Two spring-loaded catches in a breaker truck's crossbeam block its handles once the truck has left the test position, and each 5 mm catch pin needs a guide at its rear; 3,000 a year. Heights count from the beam's lower flange, which is 4 mm thick, and y rearward from the middle of the 6 mm thick handle slide: the pin's axis lies 16 mm up, a guide bar passes overhead at 23 mm, the truck's front plate comes up to y 17, and the flange has countersunk M4 holes at y 7.2, 6 mm to either side of the pin. The pin's 12 mm collar starts with its rear face at y −4, and the spring must not push it further than just behind the slide; pin and spring go in before the guide.

The guide does two jobs: it leads the pin and it stops the collar. Its front face stands at y = 3.2, so the collar travels 7.2 mm and halts with 3.8 mm of its length still in the slide's notch. The face clears the slide by 0.2 mm.

I cut it by laser from 8 mm S235. That thickness gives the pin a guide longer than its own diameter and still leaves 5.8 mm to the truck's plate. The 5.3 mm bore is drilled, for a rounder and straighter hole than the laser leaves.

At 22.5 mm high, the block passes 0.5 mm under the guide bar and keeps almost 4 mm of steel above the bore.

It can't be welded in, as pin and spring must be fitted first. Two M4 threads, 9 mm deep, in its foot take screws from below. Their core holes end about 2 mm below the bore.

CAD program (build123d, mm):

```python
"""Catch guide. x runs across from the pin's axis, y up from the beam's mid-height, 17 mm above the lower flange's upper face, and z forward from the middle of the guide's thickness, the brief's y 7.2. So REAR, the program's +y, points up here."""

import math
from functools import cache
from build123d import *

REAR = (0, 1, 0)
SIDES = (-1, 1)
ON_BASE = (Align.CENTER, Align.CENTER, Align.MIN)
TRAY_LOW = 6
TRUCK_TOP = 48
BEAM_T = 4
BEAM_Z, BEAM_H = (TRAY_LOW + TRUCK_TOP) / 2, TRUCK_TOP - TRAY_LOW  # the crossbeam's mid-height above the floor, and its height
CATCH_Z = 26
CATCH_GUIDE_T = 8
CATCH_GUIDE_SCREW_X = 6
CATCH_GUIDE_THREAD = 9
CATCH_HOLE = 5.3
COARSE_PITCH = {3: 0.5, 4: 0.7, 5: 0.8, 6: 1, 8: 1.25, 10: 1.5, 12: 1.75, 16: 2}


def outline(points):
    """A face through corners (u, v), or (u, v, radius) where the corner is round."""
    if sum(a[0] * b[1] - b[0] * a[1] for a, b in zip(points, points[1:] + points[:1])) < 0:
        points = points[::-1]
    corners = []
    for before, here, after in zip(points[-1:] + points[:-1], points, points[1:] + points[:1]):
        p = Vector(here[:2])
        if len(here) == 2:
            corners.append([p])
            continue
        u, v = (Vector(before[:2]) - p).normalized(), (Vector(after[:2]) - p).normalized()
        half, r = math.acos(u.dot(v)) / 2, here[2]
        corners.append([p + u * (r / math.tan(half)), p + (u + v).normalized() * (r / math.sin(half) - r), p + v * (r / math.tan(half))])
    edges = []
    for corner, following in zip(corners, corners[1:] + corners[:1]):
        if len(corner) == 3:
            edges.append(Edge.make_three_point_arc(*corner))
        if (following[0] - corner[-1]).length > 1e-6:
            edges.append(Edge.make_line(corner[-1], following[0]))
    return Face(Wire(edges))


def holes(d, *places):
    """Round holes in the open sketch."""
    with Locations(*places):
        Circle(d / 2, mode=Mode.SUBTRACT)


def drill(d, depth, way, *places):
    """Holes in the open part, from each place along way."""
    with Locations(*[Plane(p, z_dir=way) for p in places]):
        Cylinder(d / 2, depth, align=ON_BASE, mode=Mode.SUBTRACT)


def tapped(d, depth, way, *places):
    """Blind threads in the open part; the core hole runs three pitches further."""
    drill(d, depth, way, *places)
    drill(round(d - COARSE_PITCH[d], 1), depth + 3 * COARSE_PITCH[d], way, *places)


@cache
def make_catch_guide():
    foot = BEAM_T - BEAM_H / 2
    with BuildPart() as guide:
        with BuildSketch():
            add(outline([(-10, foot), (10, foot), (10, 5.5, 3), (-10, 5.5, 3)]))
            holes(CATCH_HOLE, (0, CATCH_Z - BEAM_Z))
        extrude(amount=CATCH_GUIDE_T / 2, both=True)
        tapped(4, CATCH_GUIDE_THREAD, REAR, *[(s * CATCH_GUIDE_SCREW_X, foot, 0) for s in SIDES])
    return guide.part


result = make_catch_guide()
```
